One control sets both temperature and time on a laboratory heater: the user turns it in clicks and pushes it to start. Please design the knob.

Heights are from the panel's face, on the shaft's axis. The shaft is 6 mm round with a flat that leaves 4.5 mm, and ends at 8.2. The flat is 7 mm long. Turning takes 10 N mm a click; pushing takes 6 N and moves shaft and knob 0.5 mm towards the panel. A fixed spill ring stands round the shaft up to 4 mm high, between radii of 7 and 10.3 mm, and the knob must cover it without touching.

The panel leaves room for a knob up to 40 mm across. Fingers may be gloved and wet with ethanol. The knob must come off for repair. We need 2,400 a year.

At 30 mm across, a click of 10 N mm needs only 0.7 N at the rim, and 60 fine grooves give a wet glove some hold. The grooves run along the pull, so a plain two-plate mould makes the knob in ABS.

The underside is cored out 7 mm deep, leaving a 2.2 mm skirt and a 2.5 mm top. The skirt's inside radius of 12.8 mm clears the spill ring by 2.5 mm. Its edge sits 1.2 mm above the panel, so 0.7 mm is left when the knob is pushed.

The hub is 9 mm across and 6 mm long. Its D bore is 0.05 mm under the shaft's size, with a lead-in. A 1.1 mm slit lets a stock spring ring close the hub on the shaft. The grip then doesn't depend on the plastic alone, and the knob still pulls off.

The part in build123d (millimetres):

```python
"""Knob. Z starts at the skirt's edge, 1.2 mm above the panel's face, and points away from the panel."""

import math
from build123d import *

CORE_DRAFT = 0.5
OVERLAY_T = 0.1
MEMBRANE_T = 0.1
KEY_PLAY = 0.1
SWITCH_H = 13
KNOB_D = 30
KNOB_H = 9.5
KNOB_GAP = 1.2
KNOB_RIBS = 60
ENCODER_H = 6.5
SHAFT_D = 6
SHAFT_FLAT = 4.5
SHAFT_L = 15
HUB_D = 9
HUB_L = 6
HUB_GRIP = 0.05


def tan(angle): return math.tan(math.radians(angle))


UP = (Align.CENTER, Align.CENTER, Align.MIN)
FILM = OVERLAY_T + MEMBRANE_T
BOARD_DROP = FILM + KEY_PLAY + SWITCH_H
SHAFT_END = ENCODER_H + SHAFT_L - BOARD_DROP - KNOB_GAP  # over the knob's skirt

with BuildPart() as knob:
    Cone(KNOB_D / 2, KNOB_D / 2 - KNOB_H * tan(2), KNOB_H, align=UP)
    chamfer(knob.edges().sort_by(Axis.Z)[-1], 1)
    with PolarLocations(KNOB_D / 2 + 0.05, KNOB_RIBS, start_angle=180 / KNOB_RIBS):
        Cone(0.25, 0.55, 2 * KNOB_H + 1, rotation=(0, -2, 0), mode=Mode.SUBTRACT)
    with BuildSketch():  # cored out round the hub
        Circle(KNOB_D / 2 - 2.2)
    extrude(amount=SHAFT_END, taper=2, mode=Mode.SUBTRACT)
    mouth = Plane.XY.offset(SHAFT_END - HUB_L)
    with BuildSketch(mouth):
        Circle(HUB_D / 2)
    extrude(amount=HUB_L, taper=-CORE_DRAFT)
    with BuildSketch(mouth):  # straight bore for the 6 mm D shaft, with a lead-in
        Circle((SHAFT_D - HUB_GRIP) / 2)
        with Locations((0, SHAFT_FLAT - (SHAFT_D + HUB_GRIP) / 2)):
            Rectangle(SHAFT_D, 2, align=(Align.CENTER, Align.MIN), mode=Mode.SUBTRACT)
    extrude(amount=HUB_L, mode=Mode.SUBTRACT)
    chamfer(knob.faces().filter_by(Plane.XY).sort_by(Axis.Z)[1].inner_wires()[0].edges(), 0.4)
    with BuildSketch(mouth):  # slit, so that the spring ring closes the hub on the shaft
        Rectangle(HUB_D + 2, 1.1)
    extrude(amount=HUB_L, taper=CORE_DRAFT, mode=Mode.SUBTRACT)

result = knob.part
```
